- Coloured trim that fills the gap between front bumper and shell on a robotic mower's right flank. All three move together.
- Datum: x from rear axle to tail, y right, z from ground.
- Bumper's top edge (x, z): (−354, 98), (−338, 89), (−293, 91), (−234, 151), (−95, 158), corners softened. Its face is at y 196 to 198 from x −270 back.
- Shell's lower edge: (−330, 98.5), (−301, 100.5), (−228, 162.5), (−95, 169.5); 6 to 9 further in.
- Bumper tabs: screw holes at (−195, 179, z 154) and (−125, 181, z 157.5); a 3.7 peg at (−322, 176), seat z 90.7.
- Shell's screw bosses end 2 above the two rear tabs.
- Wheel: radius 105 about z 105, out to y 192; the shell can shift 5 toward it.
- Sun, rain, knocks. 20,000 a year.

The trim faces the sun for years and must keep its colour, so it is moulded in coloured ASA and not painted.

It is a band 3 thick, measured level, and about 250 long that follows both neighbours' edges. Its lower edge stands 0.2 above the bumper and its upper edge 0.5 under the shell. The face leans inward by 6 to 9 mm and so bridges the step between them. Square to that face the wall is 2.3 to 2.6 over the rear half, and only about 1.5 near x −240, where the edges climb and draw together.

Three tabs, 2 thick and 11 wide, reach inward. The two rear ones fill the space between bumper tabs and shell bosses, so the bumper's own screws clamp the stripe and it needs none. The front tab has a 4 mm hole that drops over the bumper's peg and keeps the thin end from springing out.

The rear end stops 112 from the axle. That leaves 7 mm to the wheel's lugs, more than the shell's 5 mm of travel.

CAD program (CadQuery, mm):

```python
"""Right stripe."""

import math
import cadquery as cq

WALL = 3
UP = cq.Vector(0, 0, 1)
CLEAR = 4.0
SKIRT_Z, WALL_Z = 46, 98
STATIONS = [  # skirt, wall and crease
    ((-429, 0), (-418, 0), (-413, 0, 163)),
    ((-429, 35), (-418, 33), (-413, 31, 163)),
    ((-427, 68), (-416, 65), (-411, 60, 163)),
    ((-424, 99), (-413, 93), (-408, 87, 163)),
    ((-419, 128), (-406, 121), (-401, 108, 162)),
    ((-404, 153), (-392, 145), (-387, 126, 161)),
    ((-378, 174), (-371, 166), (-367, 143, 162)),
    ((-347, 191), (-343, 182), (-338, 162, 166)),
    ((-310, 198), (-308, 188), (-306, 176, 171)),
    ((-270, 200), (-270, 191), (-269, 183, 175)),
    ((-230, 201), (-230, 194), (-230, 186, 178)),
    ((-195, 202), (-195, 195), (-195, 188, 181)),
    ((-170, 202), (-170, 196), (-170, 189, 183)),
    ((-152, 202), (-152, 196), (-152, 189, 184)),
    ((-138, 202), (-138, 196), (-138, 190, 185)),
    ((-126, 202), (-126, 197), (-126, 190, 186)),
    ((-112, 203), (-112, 197), (-113, 190, 186)),
    ((-96, 203), (-96, 197), (-96, 191, 192)),
    ((-76, 203), (-76, 197), (-77, 191, 216)),
    ((-48, 203), (-48, 197), (-49, 191, 230)),
    ((-12, 203), (-12, 197), (-13, 190, 235)),
    ((22, 203), (22, 197), (18, 190, 234)),
    ((54, 203), (54, 197), (48, 189, 227)),
    ((88, 203), (86, 197), (80, 187, 214)),
    ((116, 194), (112, 189), (104, 175, 206)),
    ((135, 163), (129, 158), (119, 143, 201)),  # the tail from here on
    ((141, 116), (134, 113), (124, 100, 198)),
    ((143, 60), (136, 58), (127, 50, 198)),
    ((143, 0), (136, 0), (127, 0, 198)),
]
SAMPLES = [4, 8, 8, 5, 3, 3, 6, 4, 6, 6, 5, 3, 3, 3, 3, 3, 4, 4, 3, 3, 3, 3, 5, 5, 3, 3, 3, 3]  # points from one station to the next
PATCHES = (4, 8, 12, 18)  # stations at which one face ends and the next begins
SEAM = ([(57, 150), (86, 98)], [(-330, 98), (-301, 100), (-228, 162), (-95, 169), (95, 176)])  # lower edge of the shell
SHELF = ([(57, 150), (86, 98)], [(-354, 98), (-338, 89), (-293, 91), (-234, 151), (-95, 158), (95, 162)])  # top of the bumper; the stripe stands 0.2 above it
NOSE_END, STRIPE_FROM, STRIPE_FULL = -380, -354, -338
SKIRT_END = -108
SIDE_TABS = [(-195, 179), (-125, 181)]
TAB_W = 11
TAB_T = 2
STRIPE_PEG = (-322, 176)

KNOTS = [k + i / n for k, n in enumerate(SAMPLES) for i in range(n)] + [len(SAMPLES)]


def tan(degrees):
    return math.tan(math.radians(degrees))


def mirrored(p):
    return cq.Vector(p.x, -p.y, p.z)


def flat(p, z):
    return cq.Vector(p.x, p.y, z)


def line_of(controls):
    """Points along the cubic B-spline that a column of the stations steers."""
    c = [mirrored(controls[1]), *controls, mirrored(controls[-2]), mirrored(controls[-3])]
    spots = [(k, i / n) for k, n in enumerate(SAMPLES) for i in range(n)] + [(len(SAMPLES), 0)]
    return [
        (
            c[k] * (1 - t) ** 3
            + c[k + 1] * (3 * t ** 3 - 6 * t * t + 4)
            + c[k + 2] * (3 * t + 3 * t * t - 3 * t ** 3 + 1)
            + c[k + 3] * t ** 3
        ) * (1 / 6)
        for k, t in spots
    ]


def tangents(line):
    long = [mirrored(line[1]), *line, mirrored(line[-2])]
    return [((q - p).normalized() + (r - q).normalized()).normalized() for p, q, r in zip(long, long[1:], long[2:])]


def outward(line):
    return [UP.cross(t).normalized() for t in tangents([flat(p, 0) for p in line])]


def shifted(line, by, ways):
    return [p + n * by for p, n in zip(line, ways)]


def height(table, p, blend=7):
    """The height that a table gives at p, with its corners rounded."""
    rows, s = (table[0], p.y) if p.x < NOSE_END else (table[1], p.x)

    def straight(v):
        v = min(max(v, rows[0][0]), rows[-1][0])
        return next((z0 + (z1 - z0) * (v - a) / (b - a) for (a, z0), (b, z1) in zip(rows, rows[1:]) if v <= b), rows[0][1])
    return sum(straight(s + blend * k / 10) for k in range(-10, 11)) / 21


# The body's lines, each as the points of its right half
skirt = line_of([cq.Vector(*s, SKIRT_Z) for s, _, _ in STATIONS])
wall = line_of([cq.Vector(*w, WALL_Z) for _, w, _ in STATIONS])
crease = line_of([cq.Vector(*c) for _, _, c in STATIONS])
out = outward(wall)


def on_wall(heights, by=0.0):
    """A line on the shell's wall, or out from it."""
    return [w + (c - w) * ((z - w.z) / (c.z - w.z)) + n * by for w, c, n, z in zip(wall, crease, out, heights)]


def on_skirt(heights, by=0.0):
    """A line on the bumper's face, which leans 4 degrees at the nose and 1 elsewhere."""
    return [flat(s, z) + n * (by - (z - SKIRT_Z) * tan(1 + 3 * max(0, -n.x))) for s, n, z in zip(skirt, out, heights)]


def heights(table):
    return [height(table, p) for p in wall]


def patches(line):
    """The line as a few splines that run smoothly into each other."""
    def slope(i):
        return (line[i + 1] - line[i - 1]) * (1 / (KNOTS[i + 1] - KNOTS[i - 1]))

    joints = [KNOTS.index(k) for k in PATCHES]
    return [
        cq.Edge.makeSpline(line[a:b + 1], tangents=[slope(a), slope(b)], parameters=KNOTS[a:b + 1], scale=False)
        for a, b in zip(joints, joints[1:])
    ]


def lofted(section):
    """A solid whose faces run from each line of the section to the next, with flat ends."""
    groups = [patches(line) for line in section]
    faces = [cq.Face.makeRuledSurface(p, q) for a, b in zip(groups, groups[1:] + groups[:1]) for p, q in zip(a, b)]
    for corners in ([g[0].startPoint() for g in groups], [g[-1].endPoint() for g in groups]):
        faces.append(cq.Face.makeFromWires(cq.Wire.makePolygon(corners, close=True)))
    return cq.Solid.makeSolid(cq.Shell.makeShell(faces))


def tab_z(p):
    """The face on which a stripe's tab lies on the bumper's."""
    return round(height(SHELF, cq.Vector(*p)) + 1, 1)


def tab(p, line):
    """A screw tab from p out to the nearest place on a line."""
    at = cq.Vector(*p)
    k = min(range(len(line)), key=lambda i: (flat(line[i], 0) - at).Length)
    way = out[k]
    reach, turn = (flat(line[k], 0) - at).dot(way), math.degrees(math.atan2(way.y, way.x))
    half = TAB_W / 2
    return (
        cq.Workplane("XY")
        .box(reach + half, TAB_W, TAB_T, centered=(False, True, False))
        .translate((-half, 0, 0))
        .edges("|Z and <X")
        .fillet(half - 0.5)
        .cut(cq.Workplane("XY").circle(CLEAR / 2).extrude(TAB_T))
        .rotate((0, 0, 0), (0, 0, 1), turn)
        .translate((p[0], p[1], tab_z(p)))
    )


low = on_skirt([z + 0.2 for z in heights(SHELF)], -3.3)
top = [flat(p, max(p.z, q.z + 2)) for p, q in zip(on_wall(heights(SEAM), -0.3), low)]
stripe_band = lofted([low, top, shifted(top, -WALL, out), shifted(low, -WALL, out)])

stripe_outline = (
    cq.Workplane("XZ", origin=(0, 100, 0))
    .polyline([
        (STRIPE_FULL + 3, 84),
        (SKIRT_END + 6, 84),
        (SKIRT_END + 7, 150),
        (SKIRT_END + 21, 210),
        (STRIPE_FROM + 3.5, 210),
        (STRIPE_FROM + 5, 98),
    ])
    .close()
    .extrude(-150)
)

stripe = cq.Workplane(obj=stripe_band).intersect(stripe_outline)

middle = [p + (q - p) * (1.8 / (q.z - p.z)) - n * (WALL / 2) for p, q, n in zip(low, top, out)]
for spot in [STRIPE_PEG, *SIDE_TABS]:
    stripe = stripe.union(tab(spot, middle))

result = stripe
```
